This is the sprung body of a six-axis force sensor in a walking robot's foot. It joins the sole to the ankle, and foil gauges on it feel the floor's force. Datum: the sensor's axis, on the sole's upper face.

- Below: the 6 mm sole, with six M4 screws from underneath on an 84 mm circle, the first on the x axis.
- Above: the ankle's base, with its underside at 22 mm. It is 60 mm wide and reaches 42 mm forward and 47 mm back. It has a 14 mm centre hole and six M4 screws on a 28 mm circle, the first on the x axis.
- An amplifier begins 69 mm ahead of the axis.
- Gauges: six, each 6 x 9 mm.
- Load: 640 N, at worst 114 mm ahead of the axis. Stumbles may double it and must not bend the body for good.
- Dry indoor air. 20 a year.

A sensor must bend enough to be read and still spring back, so I want a high yield strength: 7075-T6, milled from both sides in one piece. Joints inside the load path would creep and spoil the zero.

A 40 mm hub hangs in a 96 mm rim on three beams at 120°, the fewest that react to all six directions. Each beam is 14 mm wide and 11 mm high. It clears the sole by 2.5 mm, so that it can bend. Its top is flat for two gauges, one near each end, where it bends most. Fillets of 2 mm ease the roots. With the whole weight 114 mm ahead I estimate 130 MPa there, still to be tested.

A stumble that doubles the load brings 260 MPa, about half the yield. For harder knocks, four 8 mm posts rise from the rim to 0.06 mm under the ankle's base. A wider gap would close too late. With the whole weight on the toe, the front beam carries about 640 / 3 + 2 x 73 000 / (3 x 28) = 1950 N and gives about 0.02 mm over its 18 mm; with the base's own bending, the gap at the front posts closes by about 0.03 mm. A beam yields at 500 / 130 = 3.8 times that load, when the base has come down by only 0.12 mm at the posts; with a gap of 0.25 mm they would never save it.

The posts are milled in one setting with the hub's face and held to 0.01 mm. I ask the designer of the ankle's base for an underside flat to 0.01 mm from the hub out to the posts. The gap is then 0.04 to 0.08 mm. A sole that isn't flat would bend the rim and shift the posts, so the gap is checked with feelers once sole and base are screwed on. The base should land on the posts at about twice the load, at the earliest at 0.04 / 0.03 = 1.3 times and at the latest at 0.08 / 0.03 = 2.7 times, with 350 MPa in the beam, before it yields, which is to be tested. Once the base has landed, the sensor no longer reads true, so the peak of a stumble may be misread.

A 13.96 mm spigot centres the ankle's base in its 14 mm hole.

The model, in FreeCAD:

```python
"""Force sensor body. A hub on three gauged beams in a rim. With the whole weight on the toe, a beam's root bears 130 MPa.
z = 0 is the height of the ankle's axis, 94 above the sole's upper face; the toes point to -y."""

import math
import FreeCAD as App
import Part
from FreeCAD import Vector

PLATE = 6
SPIGOT = 2
SOLE_Z = -100
SENSOR_RIM, SENSOR_HUB, SENSOR_TOP, FORK_BASE = (96, 72, 16), 40, -72, 10
BEAM_LOW, BEAM_TOP, BEAM_WIDE, BEAM_ROOT = 2.5, 13.5, 14, 2  # a sensor's beams: above the sole, across, and the fillet at their roots
BEAM_SPAN = (38, 74)
STOP_POST, STOP_ANGLES, STOP_GAP = 8, (60, 120, 240, 300), 0.06  # the posts' height is held to 0.01; the gap closes at about twice the load; a beam yields at 0.12
Z = Vector(0, 0, 1)


def polar(radius, angle):
    return radius * math.cos(math.radians(angle)), radius * math.sin(math.radians(angle))


def rod(d, start, way, length):
    return Part.makeCylinder(d / 2, length, start, way)


def round_at(shape, z, radius):
    """Rounds the circular edges at height z."""
    return shape.makeFillet(radius, [e for e in shape.Edges if abs(e.CenterOfMass.z - z) < 0.01])


PITCH = {1.6: 0.35, 2: 0.4, 2.5: 0.45, 3: 0.5, 4: 0.7, 5: 0.8, 6: 1, 8: 1.25}


def bolt_circle(way, z, circle, count, start=0):
    """The seats under the heads; way points out of the work."""
    return [(Vector(*polar(circle / 2, start + 360 * k / count), z), way) for k in range(count)]


def tap(d, length, grip, seats):
    """Tapped holes under the grip, blind with the tap drill's point."""
    core, full, drilled = d - PITCH[d], length + 1.5 * PITCH[d], length + 3.2 * PITCH[d]
    tools = []
    for seat, way in seats:
        down = way * -1
        tools += [
            rod(d, seat + down * grip, down, full - grip),
            rod(core, seat + down * full, down, drilled - full),
            Part.makeCone(core / 2, 0, 0.3 * core, seat + down * drilled, down),
        ]
    return tools


SENSOR_HUB_SCREWS = bolt_circle(Z, SENSOR_TOP + FORK_BASE, 28, 6)
SENSOR_CIRCLE = 84
SENSOR_RIM_SCREWS = bolt_circle(Z * -1, SOLE_Z, SENSOR_CIRCLE, 6)

low, (outside, inside, high) = SOLE_Z + PLATE, SENSOR_RIM
base, top = Vector(0, 0, low), Vector(0, 0, low + high)

# windows between the hub, the rim and the beams
beam = Part.makeBox(inside / 2 + 4, BEAM_WIDE, high, Vector(-2, -BEAM_WIDE / 2, low))
beams = [beam.rotated(Vector(0, 0, 0), Z, angle) for angle in (0, 120, 240)]
ring = rod(inside, base, Z, high).cut(rod(SENSOR_HUB, base, Z, high))
windows = []
for window in ring.cut(beams).Solids:
    corners = [e for e in window.Edges if e.BoundBox.ZLength > high / 2]
    windows.append(window.makeFillet(3.5, corners).rotated(Vector(0, 0, 0), Z, 30))
sensor = rod(outside, base, Z, high).cut(windows)

# recesses under and over the beams
near, far, under, over = BEAM_SPAN[0] / 2, BEAM_SPAN[1] / 2, low + BEAM_LOW, low + BEAM_TOP
recess = rod(2 * far, base, Z, BEAM_LOW)
sensor = sensor.cut(round_at(recess, under, BEAM_ROOT))
floor = Vector(0, 0, over)
recess = rod(2 * far, floor, Z, high - BEAM_TOP).cut(rod(2 * near, floor, Z, high - BEAM_TOP))
sensor = sensor.cut(round_at(recess, over, BEAM_ROOT))

# stop posts, hub and spigot
added = [
    rod(STOP_POST, Vector(*polar(SENSOR_CIRCLE / 2, angle), low + high), Z, SENSOR_TOP - STOP_GAP - low - high)
    for angle in STOP_ANGLES
]
added.append(rod(2 * near, top, Z, SENSOR_TOP - low - high))
added.append(rod(13.96, Vector(0, 0, SENSOR_TOP), Z, SPIGOT))
sensor = sensor.multiFuse(added).removeSplitter()

sensor = sensor.cut(tap(4, 20, FORK_BASE, SENSOR_HUB_SCREWS))
sensor = sensor.cut(tap(4, 16, PLATE, SENSOR_RIM_SCREWS))

result = sensor.removeSplitter()
Part.show(result)
```
